A vertical hydraulic cylinder, 76 mm outside, hangs in a fork and has to swing sideways about a fore-and-aft axis. Two bronze bushes with 25 mm bores, each 20 mm long with its flange, face each other on that axis, 132 mm apart between the flanges. The piece wanted joins the cylinder to the bushes. Drag on the tool below tilts the cylinder fore and aft with 1.8 kN·m. The swing can reach 32° when one cylinder runs alone, and the fork's top there lies 48 mm below the axis. Two per machine make 300 a year.

The bushes resist the tilt as a couple about 152 mm apart, so each journal carries 1.8 / 0.152 = 12 kN. At 10.4 mm from the shoulder that bends a 25 mm journal with 125 N·m, or 82 MPa. S355 suffices, and it welds well to the cylinder.

Body and journals are one piece, sawn from bright bar, so no welded stub has to be lined up. The journals are turned to 24.96 mm, each 22 mm long, with a 0.5 mm fillet at the root. The body is 131.2 mm between its shoulders, which leaves 0.8 mm of end play. A 76.2 mm bore, made on the mill, takes the cylinder before welding.

The body is 90 mm wide and 45 mm high. Swung 32°, its lowest corner comes about 43 mm below the axis, so it clears the fork by 5 mm.

The part in OpenSCAD (millimetres):

```openscad
// Trunnion block: z runs along its journals, fore and aft, and y is up, along the cylinder; the origin is the middle of the body.

$fn = 192;
eps = 0.01;

LEAD_IN = 0.5;
PIN_D = 25;
PIN_PLAY = 0.04;
BUSH_FLANGE = 4;
END_PLAY = 0.8;  // of the body between the bush flanges
PIN_FILLET = 0.5;  // at the root of each journal
BEAM = [100, 60, 4];
FORK_T = 20;
TRUNNION_BLOCK = [90, 45, BEAM[0] + 2 * FORK_T - 2 * BUSH_FLANGE - END_PLAY];  // in one piece with its journals
JOURNAL_L = 22;
JOURNAL_CHAMFER = 1;
BARREL_D = 76;
COLLAR_BORE = BARREL_D + 0.2;

h = TRUNNION_BLOCK[1];
w = TRUNNION_BLOCK[2];

// A bore along z for a pin, bush or shaft, with a lead-in at both ends of its length.
module seat(d, length) {
    r = d / 2;
    end = length / 2;
    rotate_extrude()
        polygon([
            [0, -end - eps],
            [r + LEAD_IN + eps, -end - eps],
            [r, -end + LEAD_IN],
            [r, end - LEAD_IN],
            [r + LEAD_IN + eps, end + eps],
            [0, end + eps]
        ]);
}

// The journal at the +z end, rooted in the body, with a fillet at its root and a lead-in at its end.
module journal() {
    r = (PIN_D - PIN_PLAY) / 2;
    root = w / 2;
    end = root + JOURNAL_L;
    rotate_extrude()
        polygon(concat(
            [[0, root - 1], [r + PIN_FILLET, root - 1]],
            [for (i = [0:12])
                let (a = 270 - 90 * i / 12)
                [r + PIN_FILLET + PIN_FILLET * cos(a), root + PIN_FILLET + PIN_FILLET * sin(a)]],
            [[r, end - JOURNAL_CHAMFER], [r - JOURNAL_CHAMFER, end], [0, end]]
        ));
}

difference() {
    union() {
        cube(TRUNNION_BLOCK, center = true);
        journal();
        mirror([0, 0, 1]) journal();
    }
    rotate([90, 0, 0]) seat(COLLAR_BORE, h);
}
```
